This removable cover closes the front of a ventilated transformer cabinet. Measure from its lower edge, mid-width and inner face.

- It lies on two upright flanges, 343 to 381 mm out, with M6 threads 361 mm out at heights of 14, 361 and 708 mm. The screws have serrated flanges, 14 mm across, and must earth the cover to the cabinet.
- Warm air rises through a screen at 722 mm and leaves below the lid's lip, at 835 mm. Keep at least 40 mm of height open there, and turn drips back out.
- Live screws stand 26 mm behind the cover, at a height of 360 mm. They must stay 20 mm away when someone leans on it with 450 N. Two stiffeners, hat sections of 1.5 mm steel, 680 mm long, 76 mm high and 16 mm deep, are available for its inside, centred at 270 and 490 mm.
- A nameplate needs 3 mm rivets 66 mm either side of the middle, at 571 and 651 mm.
- One person takes it off with hand tools.
- Indoors, up to 40 °C. Quantity: 600 a year.

The cover must guard the live parts below the screen and let air out above it. One laser-cut sheet of 1.5 mm DC01 with a single bend does both.

Up to 722 mm it is flat and 760 mm wide, so its margins lie on the flanges. Above that it leans inward at 45° for 66 mm. A drip that gets less than 66 mm in under the lid lands on this slope and runs back out. About 46 mm of height stays open above it.

The sloping part is 683 mm wide, to pass between flanges 686 mm apart. A 2 mm slot at each end of the bend separates it from the flat margins, so the sheet doesn't tear there.

The flat face lets both stiffeners be spot welded to it. I estimate that 23 mm remains to the live screws under 450 N; a push test must confirm it.

Six 8 mm holes give the M6 screws 1 mm of play all round. Four 3.2 mm holes take the nameplate's rivets. Powder coat protects the steel; the screws' serrated flanges bite through it and earth the cover, so plain screws must not replace them.

CAD program (CadQuery, mm):

```python
"""Front panel. The rear panel, with holes for the nameplate's rivets."""

from math import cos, radians, sin, tan
import cadquery as cq

COVER_T = 1.5
COVER_CORNER_R = 2
PANEL_W, PANEL_BOTTOM, PANEL_TOP = 760, 150, 872
BAFFLE_W, BAFFLE_IN, BAFFLE_ANGLE = 683, 66, 45
RELIEF_W, RELIEF_DEPTH = 2, 3
SCREW_X = 361
SCREW_INSET = 14
SCREW_HOLE = 8
NAMEPLATE_W = 144
NAMEPLATE_H = 92
NAMEPLATE_T = 0.5
NAMEPLATE_Z = 761
NAMEPLATE_INSET = 6
PANEL_SCREW_Z = (PANEL_BOTTOM + SCREW_INSET, (PANEL_BOTTOM + PANEL_TOP) / 2, PANEL_TOP - SCREW_INSET)
NAMEPLATE_HOLES = [(i * (NAMEPLATE_W / 2 - NAMEPLATE_INSET), j * (NAMEPLATE_H / 2 - NAMEPLATE_INSET)) for i in (-1, 1) for j in (-1, 1)]
PLATE_RIVET = (3, COVER_T + NAMEPLATE_T)
RIVET_PLAY = 0.2


def make_rear_panel():
    """Origin: the middle of the lower edge, on the inner face. The baffle leans to +y."""
    height, middle = PANEL_TOP - PANEL_BOTTOM, -COVER_T / 2
    angle = radians(BAFFLE_ANGLE)
    tip = (middle + BAFFLE_IN, height + BAFFLE_IN * tan(angle))
    across = (COVER_T / 2 * sin(angle), -COVER_T / 2 * cos(angle))
    miter = COVER_T / 2 * tan(radians(90 - BAFFLE_ANGLE) / 2)
    inside, outside = (0, height - miter), (-COVER_T, height + miter)

    panel = (
        cq.Workplane("YZ")
        .polyline([
            (0, 0),
            inside,
            (tip[0] + across[0], tip[1] + across[1]),
            (tip[0] - across[0], tip[1] - across[1]),
            outside,
            (-COVER_T, 0),
        ])
        .close()
        .extrude(BAFFLE_W / 2, both=True)
    )
    panel = panel.edges(cq.selectors.NearestToPointSelector((0, *inside))).fillet(COVER_T)
    panel = panel.edges(cq.selectors.NearestToPointSelector((0, *outside))).fillet(2 * COVER_T)
    panel = panel.faces(">Z").edges("not |X").fillet(COVER_CORNER_R)

    margins = (  # the margins that lie on the side flanges
        cq.Workplane("XZ")
        .pushPoints([(way * (PANEL_W + BAFFLE_W) / 4, height / 2) for way in (-1, 1)])
        .rect((PANEL_W - BAFFLE_W) / 2, height)
        .extrude(COVER_T)
    )
    margins = margins.edges("|Y and (<X or >X)").fillet(COVER_CORNER_R)

    reliefs = (  # bend reliefs
        cq.Workplane("XZ")
        .pushPoints([(way * (BAFFLE_W + RELIEF_W) / 2, height) for way in (-1, 1)])
        .slot2D(2 * RELIEF_DEPTH, RELIEF_W, 90)
        .extrude(2 * COVER_T, both=True)
    )
    screw_holes = (
        cq.Workplane("XZ")
        .pushPoints([(x, z - PANEL_BOTTOM) for x in (-SCREW_X, SCREW_X) for z in PANEL_SCREW_Z])
        .circle(SCREW_HOLE / 2)
        .extrude(2 * COVER_T, both=True)
    )
    return panel.union(margins).cut(reliefs).cut(screw_holes)


rivet_holes = (
    cq.Workplane("XZ")
    .pushPoints([(x, NAMEPLATE_Z - PANEL_BOTTOM + z) for x, z in NAMEPLATE_HOLES])
    .circle((PLATE_RIVET[0] + RIVET_PLAY) / 2)
    .extrude(2 * COVER_T, both=True)
)

result = make_rear_panel().cut(rivet_holes)
```
